Two folding propeller blades must be held to a drone's motor, at up to 3,800 rpm. The motor's top is flat at z = 0 out to a radius of 24 mm, and 2 mm lower at 40 mm. From it a 20 mm spigot stands 3 mm high, with M4 threads round it at (±15, ±9). Balance screws at (0, ±21) have heads 5.7 mm across. The blades pivot 40 mm either side of the axis on shoulder screws of 8 x 25 mm with M6 threads 11 mm long. Upward from the bar each screw passes a 1 mm washer, the blade's root (11 mm thick, 16 mm radius), another washer, a 5 mm top plate and springs 3 mm high when fitted. Each blade weighs 0.17 kg with its centre of mass about 0.2 m out, and folds 90 degrees by hand. The need is 720 a year.

At 3,800 rpm a blade pulls 0.17 kg x 0.2 m x (398 rad/s)² = 5.4 kN. The bar is milled from 6061-T6, with all bores made from the top in one set-up, so that both pivots and the spigot bore keep their spacing and the hub its balance.

It is 112 x 30 mm, which clears the balance screws, and 14 mm thick under the blades. At the 20 mm centre bore 10 x 18 mm is left: 30 MPa in tension, and up to 115 MPa more in bending, as the blades pull 11.5 mm above its middle.

Each shoulder screw seats in an 8 mm bore 4 mm deep. This takes the side load on the shoulder before the M6 thread below it, and sets the springs to 3 mm. The middle block is 44 mm long and leaves 2 mm to the blade roots. The M4 heads sit in 8 mm wells below the top plate.

The part in build123d (millimetres):

```python
"""Hub bar. The motor's top, z = 0 in the brief, is at z = 80 here."""

from collections import namedtuple
from math import radians, sin, tan
from build123d import *

PITCH = {3: 0.5, 4: 0.7, 5: 0.8, 6: 1}  # ISO 261 coarse threads
CLEAR = {3: 3.4, 4: 4.5, 5: 5.5, 6: 6.6}  # ISO 273 clearance holes
Z = Vector(0, 0, 1)
SIDES = (1, -1)
QUADRANTS = [(1, -1), (-1, -1), (1, 1), (-1, 1)]
Bore = namedtuple("Bore", "at along d depth kind", defaults=("plain",))  # kind: plain, reamed, tapped, or blind (and tapped)
PIN_D = 8
SPIGOT_D = 20
BELL_TOP = 80
BAR_L = 112
BAR_W = 30
BAR_TOP = 94
BLOCK_L = 44
PLATE_T = 5
BLADE_X = 40
BLADE_ROOT_T = 11
WASHER_T = 1
PLATE_Z = BAR_TOP + BLADE_ROOT_T + 2 * WASHER_T
HUB_SCREWS, HUB_SCREW_Z = [(a * 15, b * 9) for a, b in QUADRANTS], 98
BLOCK_WINDOW = 18


def outline(points):
    """A face from corners (u, v) or (u, v, radius)."""
    spots, runs = [Vector(p[0], p[1]) for p in points], []
    for k, (corner, here) in enumerate(zip(points, spots)):
        back, on = (spots[k - 1] - here).normalized(), (spots[(k + 1) % len(spots)] - here).normalized()
        half, r = radians(back.get_angle(on)) / 2, corner[2] if len(corner) > 2 else 0
        runs.append([here + back * (r / tan(half)), here + (back + on).normalized() * (r / sin(half) - r), here + on * (r / tan(half))] if r else [here])
    edges = [Edge.make_three_point_arc(*run) for run in runs if len(run) == 3]
    edges += [Edge.make_line(runs[k - 1][-1], run[0]) for k, run in enumerate(runs) if (runs[k - 1][-1] - run[0]).length > 1e-6]
    face = Face(Wire(edges))
    return face if face.normal_at().Z > 0 else -face


def block(x0, x1, y0, y1, z0, z1, r=0, mode=Mode.ADD):
    extrude(Plane.XY.offset(z0) * outline([(x0, y0, r), (x1, y0, r), (x1, y1, r), (x0, y1, r)]), z1 - z0, dir=Z, mode=mode)


def rod(at, along, d, length, mode=Mode.ADD):
    with Locations(Plane(at, z_dir=along)):
        Cylinder(d / 2, length, align=(Align.CENTER, Align.CENTER, Align.MIN), mode=mode)


def holes(bores):
    for b in bores:
        rod(b.at, b.along, b.d, b.depth, Mode.SUBTRACT)
        if b.kind == "blind":
            rod(b.at, b.along, b.d - PITCH[b.d], b.depth + 2 * PITCH[b.d], Mode.SUBTRACT)


SHOULDER_L = 25
SPRING_H = 3
SHOULDER_Z = PLATE_Z + PLATE_T + SPRING_H - SHOULDER_L
BLOCK_TOP = PLATE_Z - 0.5
BAR_HOLES = [Bore((x, y, HUB_SCREW_Z), -Z, CLEAR[4], HUB_SCREW_Z - BELL_TOP) for x, y in HUB_SCREWS] + [
    Bore((s * BLADE_X, 0, SHOULDER_Z), -Z, 6, SHOULDER_Z - BELL_TOP, "tapped") for s in SIDES]

with BuildPart() as part:
    with BuildSketch(Plane.XY.offset(BELL_TOP)):
        SlotOverall(BAR_L, BAR_W)
    extrude(amount=BAR_TOP - BELL_TOP)
    block(-BLOCK_L / 2, BLOCK_L / 2, -BAR_W / 2, BAR_W / 2, BAR_TOP, BLOCK_TOP, 2)
    block(-BLOCK_WINDOW / 2, BLOCK_WINDOW / 2, -BAR_W, BAR_W, HUB_SCREW_Z, BLOCK_TOP, mode=Mode.SUBTRACT)
    holes([Bore((0, 0, BELL_TOP), Z, SPIGOT_D, BLOCK_TOP - BELL_TOP), *BAR_HOLES])
    holes([Bore((x, y, HUB_SCREW_Z), Z, 8, BLOCK_TOP - HUB_SCREW_Z) for x, y in HUB_SCREWS] + [Bore((s * BLADE_X, 0, SHOULDER_Z), Z, PIN_D, 5) for s in SIDES])

result = part.part
```
